- Closes a palm-sized drone from below, holds its battery and clicks its arms into place.
- Datum: body centre on the ground; x sideways, y aft, z up; mm. Upper shell joins at z 12.5.
- Pivot posts at x ±18, y ±16 end at z 11.8, diameter 2.86. Screws 1.4 × 4, heads 2.7, come from below.
- Knuckles: radius 3.34 at their top, z 19.7, with two V-notches, 90° and 190° round from the beam in the folding sense, flanks 40°, each 0.3 past its end of the 100° fold. Folded arms, 4.3 wide and at 36° to x, need a stop below z 15.5; the upper shell shares it. Load: 10 N, 15.5 from the pivot.
- Battery: 21 × 9 × 30, slides in from the rear, front face home at y −12.3. Catch underneath: 4 wide, 1 high, 1.6 long, rear face at y 11.9. Contacts push it back with 1.6 N; a thumb may press 10 N on the release.
- Heat spreader, 30 × 14, underside z 15, sheds 0.9 W to air.
- Battery connector, fixed to the upper shell, enters from above: 9.4 wide, 0.85 thick, z 4.7 to 14.1, back at y −13.35. Its head, 14.4 × 3.3 × 1.1, reaches aft at the top.
- Flight board: underside z 19.2, rear edge y 12.8. The power button presses on it at y 10.4, so it needs a rest behind the button, under its rear edge.
- The upper shell's nose, 15.4 wide with 2.5 radii at its lower corners, reaches y −16.4 and needs closing from below.
- Yearly need: 200,000.

Battery latch and arm detents both need springs, and ABS can supply them as part of the moulding.

The bay leaves about 0.13 mm or more a side round the pack. Two slits free a 13 mm wide tongue in its 1 mm floor, with an eye for the catch. The tongue runs on behind the pack as a thumb tab. Ledges under its rear corners stop it after 1.5 mm, which frees the catch but limits bending under the 10 N.

Beside each knuckle stands a finger, 4.6 mm wide at its foot and narrowing upward so that it bends more evenly than a straight one. Its pawl drops into the notches. Windows in the plate let the mould's steel form the pawls from below. Blocks 3 mm high stop the folded arms.

Sockets 0.7 mm deep hold the post tips, over 0.9 mm floors for the screws. Six slots, 2.4 × 5.2 mm, pass air by the spreader's ends, and two rails back it. A slide draws the bay out to the rear.

CAD program (CadQuery, mm):

```python
"""Lower shell."""

import math
import cadquery as cq

WALL = 0.9
DRAFT, FINE_DRAFT = 1, 0.5
CORNERS = {"rear left": (1, 1), "front right": (-1, -1), "front left": (1, -1), "rear right": (-1, 1)}
PIVOT_X, PIVOT_Y = 18, 16
ARM_ANGLE = 44
FOLD = 100  # inward, across the nose or the tail
WAIST_X, WAIST_R, LOBE_R = 16.9, 6, 5.3
END_Y, END_X = 14.5, 8.8  # front and rear wall, and where their flat ends
SPLIT_Z = 12.5
BELLY_T, BELLY_BEVEL, BEVEL_ARC = 1.2, 0.5, (-50, 170)
BELLY_Z = SPLIT_Z - BELLY_T
NOSE_W = 15.4
NOSE_Y = -16.4
NOSE_CHIN_R = 2.5
CHIN_Z = 5  # where the nose has run out into the battery box
BOX_W, BOX_Z, BOX_REAR_Y = 23.8, 2.8, 14.2
LOCATOR_T = 1.2
INTAKE, INTAKE_X, INTAKE_PITCH = (2.4, 5.2), 13.3, 6.4  # air slots in the belly, beside the battery box
ARM_W = 4.3
ARM_TOP = 19.7
KNUCKLE_R = 3.4
END_PLAY = 0.1
ARM_Z = SPLIT_Z + END_PLAY
POST_D = 3
POST_Z = 11.8
SOCKET_PLAY = 0.05
DETENT_ANGLE, DETENT_FLANK, DETENT_PRESS, DETENT_LIFT = 190, 40, 0.25, 0.2
FINGER_R, FINGER_W, FINGER_T, FINGER_TOP = 3.55, 4.6, (0.95, 0.85), 20.7
FINGER_TAPER = 7  # degrees a side: the finger narrows toward its pawl, and so bends more evenly along its length
PAWL_Z, PAWL_CREST, FINGER_WINDOW = 19.05, 0.3, 1.2
PAWL_R = KNUCKLE_R - (ARM_TOP - ARM_Z) * math.tan(math.radians(FINE_DRAFT)) - DETENT_PRESS - DETENT_LIFT
STOP_ALONG, STOP_L, STOP_WINDOW = (3, 4.2), 3, (15.5, 18.2)  # the folded arm's stops, one on each shell
HEAD_D = 2.7
CLEAR_D = 1.6
SCREW_SEAT_Z = POST_Z - WALL
PACK_W = 21
PACK_H = 9
CATCH_AT = 24.2
CATCH_W = 4
CATCH_L = 1.6
BAY_Y, PACK_PLAY, FLOOR_T = -12.5, 0.15, 1
OVERTRAVEL = 0.2  # the pack goes in so much further for the latch to click; the contacts then hold it back against the latch
PACK_Y, PACK_Z = BAY_Y + OVERTRAVEL, BOX_Z + FLOOR_T + PACK_PLAY + PACK_H / 2
ROOF_Z = PACK_Z + PACK_H / 2 + PACK_PLAY + FLOOR_T
LATCH_W, LATCH_Y, SLIT = 13, 0, 1
LATCH_TAB_W, TAB_DROP, TAB_RAMP, TAB_END_Y = 11, 1.1, 25, 20.3  # the latch's release tab, and the ramp on which the catch rides in
LEDGE_X, LEDGE_Y, LEDGE_Z, LATCH_TRAVEL = (5.8, 8.8, 11), (12.2, 14), 1.65, 1.5  # the tongue's rear corners land on two ledges once the catch is free
RELIEF_Y = (LEDGE_Y[0] - 0.3, LEDGE_Y[1] + 1)  # so far those corners are thinned from below, which keeps the ledges off the ground
TAB_ROOT_Y = 7.5  # from here the tongue thickens toward the tab, and so carries the thumb's force past its eye
THUMB_WINDOW, THUMB_Y = (16, 7), -7
CONNECTOR_W = 9.4
CONNECTOR_T = 0.85
CONNECTOR_HEAD = (14.4, 3.3, 1.1)
CONNECTOR_PLAY = 0.1
CONNECTOR_Y, CONNECTOR_Z = BAY_Y - CONNECTOR_T, BOX_Z + FLOOR_T + WALL
BOARD_Z = 19.2
REST_Y, REST_T, REST_TOP, REST_STEM_X = 12.75, 1.2, BOARD_Z - 0.2, 1.8  # the wall that catches the board behind the power button
VIDEO = (18, 13, 2)
TAPE = (10, 8, 2)
VIDEO_Z = BOARD_Z - TAPE[2] - VIDEO[2]
SPREADER = (30, 14, 0.2)
SPREADER_Y = -2.4
RAIL_X = 9.5
SPREADER_Z = VIDEO_Z - SPREADER[2]
UP = (True, True, False)
BACK = (True, False, False)


def tan(degrees):
    return math.tan(math.radians(degrees))


def polar(r, degrees):
    return r * math.cos(math.radians(degrees)), r * math.sin(math.radians(degrees))


def heading(sx, sy, angle):
    """An angle of the rear left corner, mirrored into the corner sx, sy."""
    x, y = polar(1, angle)
    return math.degrees(math.atan2(sy * y, sx * x))


def at_corner(sx, sy, r=0, angle=0):
    x, y = polar(r, angle)
    return sx * (PIVOT_X + x), sy * (PIVOT_Y + y)


def pivots():
    return [at_corner(*corner) for corner in CORNERS.values()]


def detent_place(sx, sy):
    """At the pivot, with +x toward the detent's finger."""
    return cq.Location(cq.Vector(*at_corner(sx, sy), 0), cq.Vector(0, 0, 1), heading(sx, sy, ARM_ANGLE + DETENT_ANGLE))


def post_r(z):
    return POST_D / 2 - (ARM_TOP - z) * tan(FINE_DRAFT)


def rounded_rect(width, height, radius):
    return cq.Sketch().rect(width, height).vertices().fillet(radius)


def drafted_block(plane, width, height, radius, length, draft):
    """A rounded block that narrows along the plane's normal"""
    inset = length * tan(draft)
    tip = rounded_rect(width - 2 * inset, height - 2 * inset, radius - inset)
    return (
        cq.Workplane(plane)
        .placeSketch(rounded_rect(width, height, radius), tip.moved(cq.Location(cq.Vector(0, 0, length))))
        .loft()
    )


def pawl_outline(back):
    """The detent's V about the x axis, from its crest out to the radius back"""
    half = PAWL_CREST / 2 + (back - PAWL_R) / tan(DETENT_FLANK)
    return [(PAWL_R, PAWL_CREST / 2), (PAWL_R, -PAWL_CREST / 2), (back, -half), (back, half)]


def plan_outline():
    """The waisted outline with its four lobes, edge by edge."""
    reach = WAIST_X + WAIST_R - PIVOT_X
    turn = math.degrees(math.acos(reach / (WAIST_R + LOBE_R)))
    waist = cq.Vector(WAIST_X, PIVOT_Y - reach * tan(turn), 0)
    neck, side, tip, shoulder, crease = (cq.Vector(*at_corner(1, 1, LOBE_R, a), 0) for a in (-turn, 0, 60, 120, 180))
    end = cq.Vector(END_X, END_Y, 0)
    quarter = [
        cq.Edge.makeTangentArc(waist, cq.Vector(0, 1, 0), neck),
        cq.Edge.makeThreePointArc(neck, side, tip),
        cq.Edge.makeThreePointArc(tip, shoulder, crease),
        cq.Edge.makeTangentArc(end, cq.Vector(1, 0, 0), crease),
    ]
    rear = [
        *quarter,
        cq.Edge.makeLine(end, cq.Vector(-end.x, end.y, 0)),
        *(e.mirror("YZ") for e in quarter[::-1]),
        cq.Edge.makeLine(cq.Vector(-waist.x, waist.y, 0), cq.Vector(-waist.x, -waist.y, 0)),
    ]
    front = [e.rotate(cq.Vector(0, 0, 0), cq.Vector(0, 0, 1), 180) for e in rear]
    return cq.Wire.assembleEdges(rear + front)


def fold_stop(sx, sy, root_z, tip_z):
    """A block on which the side of a folded arm lands"""
    near, far = STOP_ALONG
    corners = [(near, ARM_W / 2), (far, ARM_W / 2), (far, ARM_W / 2 + STOP_L), (near, ARM_W / 2 + STOP_L)]
    points = [at_corner(sx, sy, math.hypot(u, v), ARM_ANGLE + FOLD + math.degrees(math.atan2(v, u))) for u, v in corners]
    return (
        cq.Workplane("XY", origin=(0, 0, root_z))
        .polyline(points[:: sx * sy])
        .close()
        .extrude(tip_z - root_z, taper=0.6)
    )


def bay(past=1):
    """The room of the pack, which narrows toward the front, with the connector's recess"""
    grow = 2 * (PACK_PLAY + past * tan(FINE_DRAFT))
    mouth = cq.Plane(origin=(0, BOX_REAR_Y + past, PACK_Z), xDir=(1, 0, 0), normal=(0, -1, 0))
    room = drafted_block(mouth, PACK_W + grow, PACK_H + grow, 1, BOX_REAR_Y + past - BAY_Y, FINE_DRAFT)
    recess = cq.Workplane("XY", origin=(0, CONNECTOR_Y - CONNECTOR_PLAY, CONNECTOR_Z - 0.2)).box(
        CONNECTOR_W + 2 * CONNECTOR_PLAY, 2, SPLIT_Z - 0.4 - CONNECTOR_Z, centered=BACK
    )
    pockets = (  # pockets that keep the front wall even
        cq.Workplane("XY", origin=(0, CONNECTOR_Y + 0.1, CONNECTOR_Z))
        .rarray(PACK_W - 5, 1, 2, 1)
        .box(4, 2, SPLIT_Z - 1 - CONNECTOR_Z, centered=BACK)
    )
    return room.union(recess).union(pockets)


def connector_funnel():
    """Leads the battery connector into its recess as the belly closes"""
    width, depth, height = CONNECTOR_W + 2 * CONNECTOR_PLAY, 2, 0.7
    flare = 2 * height * tan(40)
    return (
        cq.Workplane("XY", origin=(0, CONNECTOR_Y - CONNECTOR_PLAY + depth / 2, SPLIT_Z - 0.6))
        .rect(width, depth)
        .workplane(offset=height)
        .rect(width + flare, depth + flare)
        .loft(ruled=True)
    )


def finger():
    """A detent's spring, standing free as it is moulded, with +x away from the pivot. Its sloping top leads it past the knuckle"""
    root, tip = FINGER_T
    blade = (
        cq.Workplane("XZ")
        .polyline([
            (FINGER_R, SPLIT_Z), (FINGER_R + root + 0.3, SPLIT_Z), (FINGER_R + root, SPLIT_Z + 0.5),
            (FINGER_R + tip, PAWL_Z), (FINGER_R + tip - 0.02, FINGER_TOP),
            (FINGER_R - 0.04, FINGER_TOP), (FINGER_R - 0.06, PAWL_Z),
        ])
        .close()
        .extrude(FINGER_W, both=True)
    )
    pawl = (
        cq.Workplane("XY", origin=(0, 0, PAWL_Z))
        .polyline(pawl_outline(FINGER_R + 0.1))
        .close()
        .extrude(FINGER_TOP - PAWL_Z)
    )
    taper = (
        cq.Workplane("XY", origin=(0, 0, SPLIT_Z))
        .rect(4 * FINGER_R, FINGER_W)
        .extrude(FINGER_TOP - SPLIT_Z, taper=FINGER_TAPER)
    )
    slope_z = ARM_TOP - END_PLAY
    slope = (
        cq.Workplane("XZ")
        .polyline([(PAWL_R - 1, slope_z - 1), (PAWL_R + 2, slope_z + 2), (PAWL_R - 1, slope_z + 2)])
        .close()
        .extrude(FINGER_W, both=True)
    )
    return blade.union(pawl).intersect(taper).cut(slope)


def latch_tab():
    """Carries the latch tongue on behind the pack, where a thumb presses it down"""
    top, low, foot_y = BOX_Z + FLOOR_T, BOX_Z - TAB_DROP, BOX_REAR_Y + TAB_DROP / tan(TAB_RAMP)
    sides = (
        cq.Workplane("XY", origin=(0, RELIEF_Y[1], low))
        .rarray(LATCH_W, 1, 2, 1)
        .box(LATCH_W - LATCH_TAB_W, TAB_END_Y, top, centered=BACK)
    )
    return (
        cq.Workplane("YZ")
        .polyline([
            (TAB_ROOT_Y, top), (TAB_ROOT_Y, BOX_Z), (foot_y - 0.2, low), (TAB_END_Y, low),
            (TAB_END_Y, top - TAB_DROP), (foot_y, top - TAB_DROP), (BOX_REAR_Y, top),
        ])
        .close()
        .extrude(LATCH_W / 2, both=True)
        .cut(sides)
        .edges("|Z")
        .edges(">Y")
        .fillet(2)
    )


def latch_ledges():
    """Reach from the bay's floor under the tongue's rear corners, so that a thumb cannot overbend it"""
    (tip, heel, root), slit, low, high = LEDGE_X, LATCH_W / 2 + SLIT, LEDGE_Z - WALL, BOX_Z + FLOOR_T / 2
    return (
        cq.Workplane("XZ", origin=(0, LEDGE_Y[1], 0))
        .polyline([(tip, low), (heel, low), (root, BOX_Z), (root, high), (slit, high), (slit, LEDGE_Z), (tip, LEDGE_Z)])
        .close()
        .extrude(LEDGE_Y[1] - LEDGE_Y[0])
        .mirror("YZ", union=True)
    )


def board_rest():
    """The board's rest, which also stiffens the bay's mouth"""
    front, rear = REST_Y - REST_T / 2, REST_Y + REST_T / 2
    stem_left, stem_right, stem_y = REST_STEM_X - REST_T / 2, REST_STEM_X + REST_T / 2, REST_Y - 1.6
    wall = (
        cq.Workplane("XY", origin=(0, 0, ROOF_Z))
        .polyline([
            (-PACK_W / 2, front), (stem_left, front), (stem_left, stem_y), (stem_right, stem_y),
            (stem_right, front), (PACK_W / 2, front), (PACK_W / 2, rear), (-PACK_W / 2, rear),
        ])
        .close()
        .extrude(REST_TOP - ROOF_Z, taper=0.6)
    )
    outline = (
        cq.Workplane("XZ")
        .polyline([
            (-PACK_W / 2, ROOF_Z + 0.5), (-PACK_W / 2, ROOF_Z), (PACK_W / 2, ROOF_Z), (PACK_W / 2, ROOF_Z + 0.5),
            (4, ROOF_Z + 2), (2.5, REST_TOP), (-2.5, REST_TOP), (-4, ROOF_Z + 2),
        ])
        .close()
        .extrude(-END_Y)
    )
    return wall.intersect(outline)


def make_lower_shell():
    shell = (
        cq.Workplane("XY")
        .add(plan_outline().moved(cq.Location(cq.Vector(0, 0, BELLY_Z))))
        .toPending()
        .extrude(BELLY_T)
    )
    for sx, sy in CORNERS.values():  # bevel under each lobe
        start, pivot = heading(sx, sy, BEVEL_ARC[sx * sy < 0]), (*at_corner(sx, sy), BELLY_Z)
        bevel = (
            cq.Workplane(cq.Plane(origin=pivot, xDir=(*polar(1, start), 0), normal=(*polar(1, start - 90), 0)))
            .polyline([(LOBE_R - BELLY_BEVEL - 0.1, -0.1), (LOBE_R + 0.1, -0.1), (LOBE_R + 0.1, BELLY_BEVEL + 0.1)])
            .close()
            .revolve(BEVEL_ARC[1] - BEVEL_ARC[0], (0, 0, 0), (0, 1, 0))
        )
        shell = shell.cut(bevel)

    chin = [  # chin under the nose
        rounded_rect(width, 3, 0.8).moved(cq.Location(cq.Vector(0, y + 1.5, z)))
        for z, y, width in (
            (SPLIT_Z, NOSE_Y, NOSE_W - 2 * NOSE_CHIN_R + 1),
            (CHIN_Z, 0.2 - END_Y, NOSE_W - 2 * NOSE_CHIN_R),
        )
    ]
    shell = shell.union(cq.Workplane("XY").placeSketch(*chin).loft())

    box_top = cq.Plane(origin=(0, (BOX_REAR_Y - END_Y) / 2, BELLY_Z), xDir=(1, 0, 0), normal=(0, 0, -1))
    box = (
        drafted_block(box_top, BOX_W, BOX_REAR_Y + END_Y, 0.8, BELLY_Z - BOX_Z, DRAFT)
        .faces("<Z")
        .edges()
        .fillet(0.4)
    )
    roof = (
        cq.Workplane("XY", origin=(0, CONNECTOR_Y, SPLIT_Z))
        .box(BOX_W - 0.6, END_Y - CONNECTOR_Y - 0.1, ROOF_Z - SPLIT_Z, centered=BACK)
        .faces(">Z")
        .edges("|Y")
        .fillet(1)
    )
    shell = shell.union(box).union(roof).cut(bay())

    # the connector's way in, and windows that lighten the roof
    way_in = cq.Workplane("XY", origin=(0, CONNECTOR_Y, SPLIT_Z)).box(
        CONNECTOR_HEAD[0] + 0.8, CONNECTOR_HEAD[1] + 0.4, ROOF_Z - SPLIT_Z, centered=BACK
    )
    windows = (
        cq.Workplane("XY", origin=(0, 1.5, SPLIT_Z))
        .placeSketch(cq.Sketch().rarray(9.4, 10.4, 2, 2).rect(7.8, 8.8).reset().vertices().fillet(1))
        .extrude(ROOF_Z - SPLIT_Z)
    )
    shell = shell.cut(way_in).cut(windows).cut(connector_funnel()).union(latch_tab())

    # the latch tongue with its eye, and a window where a thumb slides the pack out
    low, slit_l, eye_l = BOX_Z - TAB_DROP, END_Y + SLIT - LATCH_Y, CATCH_L + 2 * OVERTRAVEL
    slits = (
        cq.Workplane("XY", origin=(0, LATCH_Y + slit_l / 2, low))
        .rarray(LATCH_W + SLIT, 1, 2, 1)
        .slot2D(slit_l, SLIT, 90)
        .extrude(TAB_DROP + 2)
    )
    eye = cq.Workplane("XY", origin=(0, PACK_Y + CATCH_AT - eye_l / 2, low)).box(
        CATCH_W + 0.6, eye_l, TAB_DROP + 2, centered=UP
    )
    thumb = (
        cq.Workplane("XY", origin=(0, THUMB_Y, low))
        .placeSketch(rounded_rect(*THUMB_WINDOW, 3))
        .extrude(TAB_DROP + 2)
    )
    relief = (  # the corners' way down to the ledges
        cq.Workplane("XY", origin=(0, RELIEF_Y[0], LEDGE_Z))
        .rarray(LATCH_W, 1, 2, 1)
        .box(LATCH_W - LATCH_TAB_W, RELIEF_Y[1] - RELIEF_Y[0], LATCH_TRAVEL, centered=BACK)
    )
    shell = shell.cut(slits).cut(eye).cut(thumb).cut(relief).union(latch_ledges())

    rails = (  # rails behind the heat spreader
        cq.Workplane("XY", origin=(0, SPREADER_Y, ROOF_Z))
        .rarray(2 * RAIL_X, 1, 2, 1)
        .slot2D(SPREADER[1] - 4, LOCATOR_T, 90)
        .extrude(SPREADER_Z - ROOF_Z, taper=DRAFT)
    )
    lips = (  # lips that locate the upper shell
        cq.Workplane("XY", origin=(0, 0, SPLIT_Z))
        .rarray(2 * (WAIST_X - WALL - LOCATOR_T / 2 - 0.1), 1, 2, 1)
        .slot2D(11, LOCATOR_T, 90)
        .extrude(1.2, taper=4)
    )
    shell = shell.union(rails).union(lips)
    for x, y in pivots():  # pads for the screw heads
        shell = shell.union(
            cq.Solid.makeCone(HEAD_D / 2 + 0.4, HEAD_D / 2 + 0.8, BELLY_Z - SCREW_SEAT_Z, cq.Vector(x, y, SCREW_SEAT_Z))
        )

    # air slots, and the windows through which the mould forms the pawls
    intakes = (
        cq.Workplane("XY", origin=(0, 0, BELLY_Z))
        .placeSketch(cq.Sketch().rarray(2 * INTAKE_X, INTAKE_PITCH, 2, 3).rect(*INTAKE).reset().vertices().fillet(0.8))
        .extrude(BELLY_T)
    )
    shell = shell.cut(intakes)
    finger_window = cq.Workplane("XY", origin=(FINGER_R - FINGER_WINDOW / 2, 0, BELLY_Z)).box(
        FINGER_WINDOW, FINGER_W, BELLY_T, centered=UP
    )
    for corner in CORNERS.values():
        shell = shell.cut(cq.Workplane(obj=finger_window.val().moved(detent_place(*corner))))
    spring = finger()
    for corner in CORNERS.values():
        shell = shell.union(cq.Workplane(obj=spring.val().moved(detent_place(*corner))))
        shell = shell.union(fold_stop(*corner, SPLIT_Z, STOP_WINDOW[0]))
    shell = shell.union(board_rest())

    # sockets for the posts
    socket_r = post_r(POST_Z) + SOCKET_PLAY
    sockets = cq.Workplane("XY", origin=(0, 0, POST_Z)).pushPoints(pivots()).circle(socket_r).extrude(SPLIT_Z - POST_Z)
    holes = cq.Workplane("XY", origin=(0, 0, SCREW_SEAT_Z)).pushPoints(pivots()).circle(CLEAR_D / 2).extrude(WALL)
    shell = shell.cut(sockets).cut(holes)
    for x, y in pivots():
        shell = shell.cut(cq.Solid.makeCone(socket_r, socket_r + 0.25, 0.25, cq.Vector(x, y, SPLIT_Z - 0.25)))
    return shell


result = make_lower_shell()
```
